The last gear of a micro servo turns the user's lever. Datum: its lower thrust face, z 0, on its axis; mm.

- Drive: acetal pinion, 8 teeth, module 0.3, 20°, shift 0.8, tip 3.32, centres 4.4, teeth up to z 3.75; reduction 2.5:1.
- Sensor shaft from below: Ø1.3, flat from z 0.6 to 3.1, 1.0 across the flat. The gear must grip it, flat towards the stop.
- Below: thrust collar of the gear that turns freely on the sensor shaft, Ø2.03, top at z -0.05; the pinion's own wheel, Ø6.64, top at z -0.2.
- Cover: ceiling z 3.9, room Ø7.06 below it; bearing bore Ø4.04 up to z 5.1, collar Ø5.
- Stop groove in the ceiling: radius 2.5 to 3.53, 0.7 deep, 216° wide, centred opposite the pinion; travel between its ends must be 180°.
- Lever: 20-tooth spline, Ø3.9 over tips, Ø3.6 at roots, 2.7 long, ending at z 8.0; held by a 1.5 screw entering 3.2.

Stall torque 54 mN m. Greased, reversing. 200,000 a year.

The last mesh is the most heavily loaded: 54 mN m / 3.14 mm = 17 N. I give the 20-tooth wheel a 3.7 mm face and choose acetal. Its root stress at stall is estimated at 50 MPa against a yield of 65, still to be tested.

Wheel, journal, spline and stop are one moulding, so no joint lies between teeth and lever. The spline's core sees about 6 MPa in torsion.

The groove is 216° wide and travel 180°, so the lug spans 36°. It rises 0.6 mm into the groove, outside the bearing's collar. A 4.9 mm ring takes upward thrust 0.05 mm below the ceiling.

The flatted bore is 0.04 mm tight on the sensor shaft and clocks it to the lug. From the top, a 1.2 mm hole takes the screw's thread. Coring 0.9 mm deep in the lower face thins the wheel's middle and hides the gates.

CAD program (build123d, mm):

```python
"""Output gear."""

import math
from build123d import *

LEAD_IN = 0.2
CLEAR = 0.1
WHEELS = [(0.15, 30, -0.2, 4.76, 4.06), (0.15, 43, 0.22, 6.84, 6.16), (0.2, 30, 0.61, 6.62, 5.72), (0.25, 24, -0.03, 6.64, 5.56), (0.3, 20, -0.03, 6.72, 5.4)]
FACES = [0.8, 0.8, 1.0, 2.0, 3.7]
PRESSURE_ANGLE, BACKLASH = 20, 0.025
ROOT_ROUND = 0.3  # in modules
PINION_TURNS = [0, 0, 0, 180, 0]  # each pinion points a tooth at its wheel, and the wheel a gap at the pinion
WHEEL_TURNS = [turn + 180 + 180 / teeth for turn, (_, teeth, *_) in zip(PINION_TURNS, WHEELS)]
CEILING = 20.6
WHEEL_GAP = 0.2
END_PLAY = 0.05
STACK_Z = [CEILING - sum(face + WHEEL_GAP for face in FACES[k:]) for k in range(1, 5)]
WHEEL_Z = [STACK_Z[1] + FACES[2] - FACES[0], *STACK_Z]
HEIGHT, JOURNAL_D = 24.7, 4.0
SPLINE_TEETH, SPLINE_D, SPLINE_ROOT, SPLINE_LENGTH, SPLINE_CHAMFER = 20, 3.9, 3.6, 2.7, 0.3
CENTRE_HOLE, CENTRE_MOUTH = 1.2, 1.45
BEARING_D = 5.0
THRUST_RING_D = 4.9
LUG_ANGLE, LUG_REACH, GROOVE_DEEP = 36, 3.43, 0.7
HUB_D, RIM_D, CORING_DEEP = 2.3, 4.1, 0.9
POT_SHAFT_D = 1.3
POT_FLAT = 1.0
FLAT_LENGTH = 2.2
PILOT_DEEP = 0.9
SHAFT_PRESS, SHAFT_FLOAT = 0.04, 0.3  # the shaft floats further than the gears can move, so no thrust reaches the sensor
SHAFT_BORE_DEEP = PILOT_DEEP + FLAT_LENGTH + SHAFT_FLOAT
ON_BASE = (Align.CENTER, Align.CENTER, Align.MIN)


def polar(radius, degrees):
    return radius * math.cos(math.radians(degrees)), radius * math.sin(math.radians(degrees))


def sector(radius, angle):
    """A slice of a disc, even about +x."""
    with BuildSketch(mode=Mode.PRIVATE) as slice_:
        with BuildLine():
            ThreePointArc(polar(radius, -angle / 2), (radius, 0), polar(radius, angle / 2))
            Polyline(polar(radius, angle / 2), (0, 0), polar(radius, -angle / 2))
        make_face()
    return slice_.sketch


def gear_outline(module, teeth, shift, tip_d, root_d, turn=0.0):
    """An involute spur gear with round roots; a tooth lies at the angle turn."""
    alpha = math.radians(PRESSURE_ANGLE)
    base = module * teeth / 2 * math.cos(alpha)
    half_gap = (math.pi / 2 - 2 * shift * math.tan(alpha) + BACKLASH / module / 2) / teeth - math.tan(alpha) + alpha
    first, last = (math.sqrt(max((r / base) ** 2 - 1, 0)) for r in (root_d / 2 + ROOT_ROUND * module, tip_d / 2 + BACKLASH / 2))
    rolls = [first + (last - first) * k / 4 for k in range(5)]
    flank = [polar(base * math.hypot(1, roll), math.degrees(half_gap + roll - math.atan(roll))) for roll in rolls]
    with BuildSketch(mode=Mode.PRIVATE) as gap:
        with BuildLine():
            left, right = (Spline(*((x, side * y) for x, y in flank)) for side in (1, -1))
            ThreePointArc(left @ 0, (root_d / 2, 0), right @ 0)
            Polyline(left @ 1, (tip_d / 2 + module, 0), right @ 1)
        make_face()
    with BuildSketch(mode=Mode.PRIVATE) as outline:
        Circle(tip_d / 2)
        with PolarLocations(0, teeth, start_angle=turn + 180 / teeth):
            add(gap.sketch, mode=Mode.SUBTRACT)
    return outline.sketch


def spline_outline(grip=0.0):
    """The 20-tooth serration; grip makes it tighter for a horn's socket."""
    step = 360 / SPLINE_TEETH
    corners = ((SPLINE_ROOT, -0.4), (SPLINE_D, -0.12), (SPLINE_D, 0.12), (SPLINE_ROOT, 0.4))
    with BuildSketch(mode=Mode.PRIVATE) as outline:
        Polygon(*(polar((d - grip) / 2, (k + part) * step) for k in range(SPLINE_TEETH) for d, part in corners), align=None)
    return outline.sketch


def flatted_shaft(grip=0.0):
    """The sensor shaft's section, with its flat toward the lug; grip makes it tighter for the output gear's bore."""
    with BuildSketch(mode=Mode.PRIVATE) as outline:
        Circle((POT_SHAFT_D - grip) / 2)
        split(bisect_by=Plane.YZ.offset(POT_FLAT - (POT_SHAFT_D + grip) / 2), keep=Keep.BOTTOM)
    return outline.sketch


top = HEIGHT - WHEEL_Z[4]
with BuildPart() as gear:
    # Wheel, thrust ring, and the stop lug outside the bearing's collar
    extrude(gear_outline(*WHEELS[4], WHEEL_TURNS[4]), amount=FACES[4])
    Cylinder(THRUST_RING_D / 2, CEILING - END_PLAY - WHEEL_Z[4], align=ON_BASE)
    with BuildSketch():
        add(sector(LUG_REACH, LUG_ANGLE))
        Circle((BEARING_D + CLEAR) / 2, mode=Mode.SUBTRACT)
    extrude(amount=CEILING + GROOVE_DEEP - CLEAR - WHEEL_Z[4])
    # Journal, and the 20-tooth spline with its chamfer
    Cylinder(JOURNAL_D / 2, top - SPLINE_LENGTH, align=ON_BASE)
    extrude(spline_outline(), amount=top)
    with BuildSketch(Plane.XZ):
        Polygon((SPLINE_D / 2 - SPLINE_CHAMFER, top), (SPLINE_D / 2 + SPLINE_CHAMFER, top - 2 * SPLINE_CHAMFER), (SPLINE_D / 2 + SPLINE_CHAMFER, top), align=None)
    revolve(axis=Axis.Z, mode=Mode.SUBTRACT)
    # Round pilot and flatted bore for the sensor shaft: the flat clocks the sensor to the lug
    with Locations(Location((0, 0, 0), (180, 0, 0))):
        CounterSinkHole((POT_SHAFT_D - SHAFT_PRESS) / 2, (POT_SHAFT_D + LEAD_IN) / 2, PILOT_DEEP, 90)
    extrude(flatted_shaft(SHAFT_PRESS), amount=SHAFT_BORE_DEEP, mode=Mode.SUBTRACT)
    # Centre hole: the horn screw cuts into its top
    with Locations((0, 0, top)):
        CounterSinkHole(CENTRE_HOLE / 2, CENTRE_MOUTH / 2, top - SHAFT_BORE_DEEP, 60)
    # Coring, which hides the gates, between the rim and the hub, whose foot is the lower thrust face
    with BuildSketch():
        Circle(RIM_D / 2)
        Circle(HUB_D / 2, mode=Mode.SUBTRACT)
    extrude(amount=CORING_DEEP, mode=Mode.SUBTRACT)

result = gear.part
```
